To stop a tall, light pipette stand from tipping, at least 400 g must sit as low as possible inside its base, which is 165 mm across inside. Taking heights from the bench, six stick-on feet 10 mm across and 3 mm high go beneath it on a 146 mm circle, the base's ribs hang down to 6.3 mm outside a 79 mm circle and slope up at 45° inside it, and a column flange 64 mm across needs a flat seat at 10 mm. Three 3.5 mm screws on a 52 mm circle pass up through it to clamp that flange, and their heads, 6.6 mm across and 2.9 mm high, must stay clear of the bench; the underside meets damp from wiping, and we make 20,000 a year.

Only 3.3 mm of height is free over most of the area, so the weight has to come from a dense sheet. Steel DC01, 158 mm across and 3 mm thick, weighs 19,600 mm² x 3 mm x 0.00785 g/mm³ = 460 g.

The flange's seat lies 4 mm above the rest of the plate. An emboss with 45° flanks and a flat top 66 mm across reaches it, and the hollow below sinks the 2.9 mm screw heads 1.1 mm above the plate's underside.

One progressive die embosses, pierces and blanks the plate. The holes are pierced after the emboss, so forming cannot pull them out of place. At 4 mm the screw holes are larger than the sheet's thickness, which spares the punches. Tumbling takes off the burrs and zinc plating resists damp. The plate hangs by its central 6 mm hole for plating.

CAD program (FreeCAD, mm):

```python
"""Ballast plate. Z = 0 is its underside, 3 mm above the bench."""

from math import cos, radians, sin, tan

import FreeCAD as App
import Part
from FreeCAD import Vector

PLATE_D, PLATE_T, HANG_HOLE = 158, 3, 6
EMBOSS_D, EMBOSS_H = 66, 4  # carries the column, and sinks the screws' heads
SCREWS, SCREW_PCD = 3, 52
SCREW_CLEAR = 4


def lean(height, angle):
    return height * tan(radians(angle))


def drafted(d, z0, z1, angle):
    """A round of diameter d at z0 that narrows upward to z1; a negative angle widens it."""
    return Part.makeCone(d / 2, d / 2 - lean(z1 - z0, angle), z1 - z0, Vector(0, 0, z0))


def hole(d, x=0, y=0):
    return Part.makeCylinder(d / 2, PLATE_T + EMBOSS_H + 2, Vector(x, y, -1))


plate = Part.makeCylinder(PLATE_D / 2, PLATE_T)
plate = plate.fuse(drafted(EMBOSS_D + 2 * EMBOSS_H, PLATE_T, PLATE_T + EMBOSS_H, 45))
plate = plate.cut(drafted(EMBOSS_D + 2 * EMBOSS_H, 0, EMBOSS_H, 45))
plate = plate.cut(hole(HANG_HOLE))
for i in range(SCREWS):
    a = radians(i * 360 / SCREWS)
    plate = plate.cut(hole(SCREW_CLEAR, SCREW_PCD / 2 * cos(a), SCREW_PCD / 2 * sin(a)))

result = plate.removeSplitter()
Part.show(result)
```
